- Carries one front castor wheel of a robotic mower from a single side, below a swivelling stem.
- Datum: the stem's axis, z from the ground.
- Stem: a collar 12 mm across ends at z 84. Below it an M8 thread runs down to z 71 and takes a lock nut.
- Wheel: 73 mm across, axle at z 36.5 and 20 mm behind the stem. Its bearing face lies 24 mm to one side of the stem's axis.
- Axle: a shoulder 8 mm across, then an M6 thread with a lock nut on the outside.
- Load: 150 N upward at the wheel when it drops off a kerb.
- It swivels without end; the wheel itself sweeps a radius of 57 mm.
- Wet grass and grit.
- 40,000 a year.

A fork would enclose the wheel and catch grass, so one leg passes down one side. The load then bends that leg with 150 N × 25.8 mm = 3.9 N m.

The weakest place is the level of the axle hole, where about 16 mm of width remains. At 3 mm thick that gives about 160 MPa, against 355 MPa for S355. One progressive die pierces the strip, trims it and bends it down; paint follows.

The flat top lies from z 81 to 84, directly under the stem's collar, with an 8.4 mm hole. It leaves 8 mm above the wheel. The leg's inner face is 24.3 mm from the stem's axis, which leaves 0.3 mm beside the wheel's bearing face. The leg slants back to reach the 6.4 mm axle hole, 20 mm behind the stem, and its lower end is rounded.

CAD program (OpenSCAD, mm):

```openscad
// Castor arm. Cranked from the stem round one side of the wheel.

$fn = 96;
eps = 0.01;

CASTOR_R = 36.5;
TRAIL = 20;
ARM_T = 3;
ARM_Z = 81;
ARM_Y = 24.3;
ARM_X = [-13, 15];
ARM_REACH = 13;
CORNER_R = 4;

ARM_HOLES = [8.4, 6.4];  // for stem and axle
ARM_SIDE = [  // x, z, corner radius
    [ARM_X[0], 70, 10],
    [TRAIL - 6, CASTOR_R - 11, 8],
    [TRAIL + 13, CASTOR_R - 5.5, 8],
    [ARM_X[1], 70, 10]
];

function polar(r, degrees, about = [0, 0]) = about + r * [cos(degrees), sin(degrees)];

function arc(r, from, to, about = [0, 0]) =
    let (n = ceil(abs(to - from) * $fn / 360))
    [for (i = [0 : n]) polar(r, from + (to - from) * i / n, about)];

function xy(p) = [p[0], p[1]];
function way(a, b) = (b - a) / norm(b - a);

// The arc that rounds corner p, between its neighbours a and b.
function rounded(a, p, b, r) =
    let (
        w0 = way(a, p),
        w = way(p, b),
        turn = atan2(w0[0] * w[1] - w0[1] * w[0], w0 * w),
        out = sign(turn) * [w0[1], -w0[0]],
        centre = p - w0 * r * tan(abs(turn) / 2) - out * r,
        start = atan2(out[1], out[0])
    )
    arc(r, start, start + turn, centre);

// An anticlockwise outline of [x, y, radius] corners.
module outline(corners) {
    n = len(corners);
    polygon([
        for (k = [0 : n - 1])
            each rounded(xy(corners[(k + n - 1) % n]), xy(corners[k]),
                         xy(corners[(k + 1) % n]), corners[k][2])
    ]);
}

// Section of a strip that lies on the x axis from -first, and bends down about [0, -radius] into a leg of length second.
module bent_strip(t, radius, first, second) {
    polygon(concat(
        [[-first, t], [-first, 0]],
        arc(radius, 90, 0, [0, -radius]),
        [[radius, -radius - second], [radius + t, -radius - second]],
        arc(radius + t, 0, 90, [0, -radius])
    ));
}

// Cuts a vertical corner at the origin to radius r, with the part towards +x and +y.
module corner_cutter(r, h) {
    difference() {
        translate([-1, -1, 0])
            cube([r + 1, r + 1, h]);
        translate([r, r, -1])
            cylinder(r = r, h = h + 2);
    }
}

module arm() {
    difference() {
        intersection() {
            translate([-20, ARM_Y - ARM_T, ARM_Z])
                rotate([90, 0, 90])
                    linear_extrude(height = 60)
                        bent_strip(ARM_T, ARM_T, ARM_Y - ARM_T + ARM_REACH, 60);
            rotate([90, 0, 0])
                linear_extrude(height = 80, center = true)
                    outline(concat([[ARM_X[0], 90, 1]], ARM_SIDE, [[ARM_X[1], 90, 1]]));
        }

        // rounded end of the plate
        translate([ARM_X[0], -ARM_REACH, ARM_Z - 1])
            corner_cutter(CORNER_R, ARM_T + 2);
        translate([ARM_X[1], -ARM_REACH, ARM_Z - 1])
            mirror([1, 0, 0])
                corner_cutter(CORNER_R, ARM_T + 2);

        // stem and axle
        translate([0, 0, ARM_Z - eps])
            cylinder(d = ARM_HOLES[0], h = ARM_T + 2 * eps);
        translate([TRAIL, 0, CASTOR_R])
            rotate([-90, 0, 0])
                cylinder(d = ARM_HOLES[1], h = 40);
    }
}

arm();
```
